A crawler's tether pulls on a two-axis joint, and this part ties that joint to the drive body's rear wall. Its datum is the joint's level pitch axis. The wall lies 47 mm ahead, with M5 threads 29 mm to either side, 16 and 38 mm below the axis; a cable gland 17 mm across stands out from it 8 mm below the axis. The joint's link is 28 mm wide, turns on 10 mm shoulders and swings from level to upright, where 6 mm pins, 12.5 mm from the axis in each side of the link, must stop it. The tether pulls 1,000 N, up to 60° to either side, at a point 38 mm behind the axis. Sewage all round; 40 a year.

Sideways pull is the hard case. At 60° it pushes 1,000 × sin 60° = 866 N against one ear, 35 mm from its root. An ear 37 mm high and 5 mm thick then sees about 200 MPa. That is close to the yield of annealed 316, about 205 MPa, and would leave nothing for a jerk on the tether or for the sharp corner at the root: in 316, ears of this size are too weak. The part is therefore made of duplex steel 1.4462, whose yield of 450 MPa is more than twice the stress at the same sizes. It mills more slowly than 316, which matters little at 40 a year. The first part must still be proof-loaded at full swing; a straight pull is easy by comparison.

Flange and ears are milled from one block, which has no weld at the root. The duplex steel resists sewage at least as well as 316. The ears stand 28.2 mm apart, 0.1 mm clear of the link on each side.

Each ear has a quarter-circle slot, 6.1 mm wide, round the pivot. Its two ends catch the link's pin when level and when upright, so no separate stops are needed.

The flange is 12 mm thick and 70 wide, which brings the M5 screws outside the ears, where a key reaches them. A 22 mm hole clears the gland.

The model, in FreeCAD:

```python
"""Tail fork, of duplex steel 1.4462: 316 is too weak for the ears. Origin on the pitch axis, z across the crawler."""

import FreeCAD as App
import Part
from FreeCAD import Vector
from math import cos, radians, sin

CLEAR = {2: 2.4, 2.5: 2.9, 3: 3.4, 4: 4.5, 5: 5.5, 6: 6.6, 8: 9}
END_Y = 213
PIVOT_D = 10
TAIL_Z = 404
TAIL_GLAND_Z = 396
PITCH_Y = 260
LINK_R = 14
EAR_R = 18.5
EAR_T = 5
STOP_R = 12.5
EAR_X, STOP_D = LINK_R + 0.1, 6
TAIL_T, TAIL_X = 12, 35
TAIL_HOLES = [(s * 29, z) for s in (1, -1) for z in (366, 388)]
X = Vector(1, 0, 0)


def polar(radius, angle, centre=Vector(0, 0, 0)):
    return centre + Vector(radius * cos(radians(angle)), radius * sin(radians(angle)), 0)


def extrude_both(wire, amount):
    face = Part.Face(wire)
    face.translate(Vector(0, 0, -amount))
    return face.extrude(Vector(0, 0, 2 * amount))


def drill(shape, places, d, depth):
    """Drills along -x from each place."""
    return shape.cut([Part.makeCylinder(d / 2, depth + 2, place + X * 2, X * -1) for place in places])


def stop_slot(radius, start, sweep, width):
    end, r = start + sweep, width / 2
    inner, outer = radius - r, radius + r
    return Part.Wire([
        Part.Arc(polar(outer, start), polar(outer, start + sweep / 2), polar(outer, end)).toShape(),
        Part.Arc(polar(outer, end), polar(r, end + 90, polar(radius, end)), polar(inner, end)).toShape(),
        Part.Arc(polar(inner, end), polar(inner, start + sweep / 2), polar(inner, start)).toShape(),
        Part.Arc(polar(inner, start), polar(r, start - 90, polar(radius, start)), polar(outer, start)).toShape(),
    ])


def ear_holes(start, sweep, amount):
    """Pivot hole, and the slot whose ends stop the joint."""
    pivot = Part.makeCylinder(PIVOT_D / 2 + 0.02, 2 * amount, Vector(0, 0, -amount))
    return [pivot, extrude_both(stop_slot(STOP_R, start, sweep, STOP_D + 0.1), amount)]


wall, low, wide = END_Y - PITCH_Y, 358 - TAIL_Z, EAR_X + EAR_T

bottom, top = Vector(0, -EAR_R, 0), Vector(0, EAR_R, 0)
back_top, back_bottom = Vector(wall, EAR_R, 0), Vector(wall, -EAR_R, 0)
ear = Part.Wire([
    Part.Arc(bottom, Vector(EAR_R, 0, 0), top).toShape(),
    Part.LineSegment(top, back_top).toShape(),
    Part.LineSegment(back_top, back_bottom).toShape(),
    Part.LineSegment(back_bottom, bottom).toShape(),
])
part = extrude_both(ear, wide)
part = part.cut(Part.makeBox(2 * -wall, 2 * EAR_R, 2 * EAR_X, Vector(wall, -EAR_R, -EAR_X)))
part = part.fuse(Part.makeBox(TAIL_T, EAR_R - low, 2 * TAIL_X, Vector(wall, low, -TAIL_X))).removeSplitter()
part = part.cut(ear_holes(0, 90, wide))
part = drill(part, [Vector(wall + TAIL_T, z - TAIL_Z, x) for x, z in TAIL_HOLES], CLEAR[5], TAIL_T)
part = drill(part, [Vector(wall + TAIL_T, TAIL_GLAND_Z - TAIL_Z, 0)], 22, TAIL_T)

result = part.removeSplitter()
Part.show(result)
```
